Under a quadcopter's floor plate, four of these (400 a year) each hold one leg of the landing gear and one of the two rubber rings that a soft-hung rail runs through. Measured outward from the aircraft's centre plane and down from the plate's underside, the leg is a flat 3 mm piece on M3 bolts at 49 out, 19.5 down and at 62 out, 7.5 down; the rail hangs in a rubber ring, 20 mm across between flanges 8 mm apart, centred 30 out and 18.5 down. M3 screws come down through the plate at 55 out, on the ring's mid-plane, and at 37 out, 7 mm fore and aft of it. The leg's near face lies 4 mm from that plane. A hard landing pushes up with 22 N at the skid, 145 mm out, and a scuff drags it fore or aft with 11 N, 145 mm below the plate.

The bracket joins a horizontal plate to an upright leg and a ring, a shape that prints in one piece in PA12 powder with no tooling.

The body is an upright web 8 mm thick, which fills the space between the rubber ring's flanges. A 3.5 mm rim surrounds the 20 mm hole, and its chamfered mouths help the rubber in.

The screws enter heat-set inserts with 2 mm of wall round them. The upward landing load levers about the bracket's outer edge and pulls the two inner screws with 22 × 77/31 = 55 N together.

The scuff is worse. It makes 1.6 N m about the plate, and with all the screws in line the web would resist it on a lever of only 4 mm. So a foot 22 mm long and 7 mm thick reaches fore and aft to the inner pair. The far insert then works on 18 mm and sees about 90 N.

The model, in build123d:

```python
"""Gear bracket. Carries a leg and an isolator. Its foot reaches fore and aft, so that two of its three inserts take a scuff of the skid.
x counts outward from the aircraft's centre plane, y upward with the plate's underside at -14.5, and z fore and aft from the ring's mid-plane."""

from build123d import *

M3_CLEAR = 3.4
INSERT_D, INSERT_L = 4, 6
PLATE_T, PLATE_GAP = 1.5, 26
PLATE_OUT = PLATE_GAP / 2 + PLATE_T
BRACKET_T = 8
BRACKET_OUTLINE = [(24, -PLATE_OUT), (68, -PLATE_OUT), (68, -26), (52, -41), (30, -45), (18, -28)]
BRACKET_SCREWS = [(37, -7), (37, 7), (55, 0)]
BRACKET_FOOT, BRACKET_RING, BRACKET_MOUTH = 7, 3.5, 0.5
LEG_BOLTS = [(49, -34), (62, -22)]
LEG_ROOT_X = 43
RAIL_X = 30
RAIL_Z = -33
ISOLATOR_D = 20
DOWN = (Align.CENTER, Align.CENTER, Align.MAX)
SIDES = (-1, 1)
Y = Vector(0, 1, 0)
Z = Vector(0, 0, 1)


def facing(point, way):
    """A place at the point, with its z along the way."""
    return Location(Plane(origin=Vector(*point), z_dir=way))


def insert_hole(depth, seat=INSERT_D, clear=M3_CLEAR):
    """The seat of a heat-set insert down from the current locations, with room for the screw."""
    Cylinder(seat / 2, INSERT_L, align=DOWN, mode=Mode.SUBTRACT)
    Cylinder(clear / 2, depth, align=DOWN, mode=Mode.SUBTRACT)


(pair_x, pair_y), seat = BRACKET_SCREWS[1], ISOLATOR_D / 2
with BuildPart() as bracket:
    with BuildSketch() as outline:
        Polygon(*reversed(BRACKET_OUTLINE), align=None)
        fillet(outline.vertices().filter_by(lambda v: v.Y < -PLATE_OUT - 1 and v.X > LEG_ROOT_X), 8)
        with Locations((RAIL_X, RAIL_Z)):
            Circle(seat + BRACKET_RING)
            Circle(seat, mode=Mode.SUBTRACT)
        with Locations(*LEG_BOLTS):
            Circle(M3_CLEAR / 2, mode=Mode.SUBTRACT)
    extrude(amount=BRACKET_T / 2, both=True)
    with BuildSketch(Plane((pair_x, -PLATE_OUT, 0), x_dir=Z, z_dir=Y)):
        SlotCenterToCenter(2 * pair_y, 2 * INSERT_D)
    extrude(amount=-BRACKET_FOOT)
    with Locations(*[facing((RAIL_X, RAIL_Z, s * BRACKET_T / 2), Z * s) for s in SIDES]):
        Cone(seat, seat + BRACKET_MOUTH, BRACKET_MOUTH, align=DOWN, mode=Mode.SUBTRACT)
    with Locations(*[facing((x, -PLATE_OUT, y), Y) for x, y in BRACKET_SCREWS]):
        insert_hole(INSERT_L + 2)

result = bracket.part
```
